This shaft joins a motor's bell to its bearings and carries the propeller. Heights in mm above the motor's mounting face.

Two bearings, bore 4, sit at 2 to 6 and 9.2 to 13.2; their inner rings are 5.6 across, and only those may be touched. The rotor must go in by hand from above. An M2.5 x 5 screw with a 0.5 washer holds it from below, with 0.1 end play. The aluminium bell cap has a 5.0 bore from 15.6 to 18.5, with a 0.1 chamfer at its lower end, and is to be pressed on. The propeller, bore 5.05, stands on it to 25.5, under an M5 nut 6.2 high, tightened to about 500 N.

It turns at 30,000 rpm with 0.2 N m peak. A crash can put 150 N sideways on the propeller at height 22. Titanium alloy isn't available. 6,000 a year.

The crash load sets the material. At the middle of the upper bearing, 150 N acts on a lever of 10.8 mm, and a 4 mm journal has 6.2 mm³: 260 MPa. Quenched and tempered 42CrMo4 bears about 900 at this size, so I turn the shaft from that and nickel it.

The journal is 3.99 mm and slides into the bearings without force. A 5.6 mm step rests on the upper inner ring alone. The foot ends 0.1 mm below the lower bearing, so the washer seats on the shaft and leaves the end play.

Above, a 7 mm collar stops the bell cap, which is pressed on a 5.03 mm seat. The nut pulls the cap against this collar, and 500 N over 17.2 mm² is 29 MPa, which aluminium stands.

A 3.9 mm relief ends the M5 thread 1 mm below the nut, so the nut can clamp fully. The shaft ends at 32 mm, just past the nut, with a hollow tip.

The model, in OpenSCAD:

```openscad
// Motor shaft.

$fn = 96;

STATOR_H = 7.5;
STATOR_Z = 5.7;
STATOR_TOP = STATOR_Z + STATOR_H;
BEARING_BORE = 4;
BEARING_W = 4;
INNER_RING_D = 5.6;
BEARING_Z = [2, STATOR_TOP - BEARING_W];
CAP_UNDER = 15.6;
PROP_Z = 18.5;

// standard M5 propeller shaft, 13.5 proud
SHAFT_D = 5;
SHAFT_TOP = 32;
RELIEF_D = 3.9;
RELIEF_Z = 22.5;
RELIEF_W = 2;

SHAFT_PRESS = 0.03;
END_PLAY = 0.1;
SHAFT_COLLAR_D = 7;
SHAFT_COLLAR_Z = 13.8;
JOURNAL_D = BEARING_BORE - 0.01;  // a sliding fit: the bell goes into its bearings by hand, and the keeper screw holds it in
SHAFT_FOOT = BEARING_Z[0] - END_PLAY;
TIP_BORE = 2.5;
TIP_DEPTH = 5;
KEEPER_TAP = 6;
KEEPER_DRILL = 8;
LEAD_IN = 0.3;

module shaft() {
    journal = JOURNAL_D / 2;
    nose = INNER_RING_D / 2;
    collar = SHAFT_COLLAR_D / 2;
    press = (SHAFT_D + SHAFT_PRESS) / 2;
    top = SHAFT_D / 2;
    c = LEAD_IN;
    low = SHAFT_FOOT;
    point = tan(20);

    // half section (radius, height)
    rotate_extrude()
        polygon([
            [2.5 / 2, low],
            [journal - 0.2, low],
            [journal, low + 0.2],
            [journal, STATOR_TOP],
            [nose, STATOR_TOP],
            [nose, SHAFT_COLLAR_Z],
            [collar, SHAFT_COLLAR_Z],
            [collar, CAP_UNDER],
            [press, CAP_UNDER],
            [press, PROP_Z - c],
            [top, PROP_Z],
            [top, RELIEF_Z],
            [RELIEF_D / 2, RELIEF_Z],
            [RELIEF_D / 2, RELIEF_Z + RELIEF_W],
            [top, RELIEF_Z + RELIEF_W],
            [top, SHAFT_TOP - 0.55],
            [top - 0.55, SHAFT_TOP],  // M5
            [TIP_BORE / 2, SHAFT_TOP],
            [TIP_BORE / 2, SHAFT_TOP - TIP_DEPTH],
            [0, SHAFT_TOP - TIP_DEPTH - point * TIP_BORE / 2],
            [0, low + KEEPER_DRILL + point * 2.05 / 2],
            [2.05 / 2, low + KEEPER_DRILL],
            [2.05 / 2, low + KEEPER_TAP],
            [2.5 / 2, low + KEEPER_TAP]  // M2.5
        ]);
}

shaft();
```
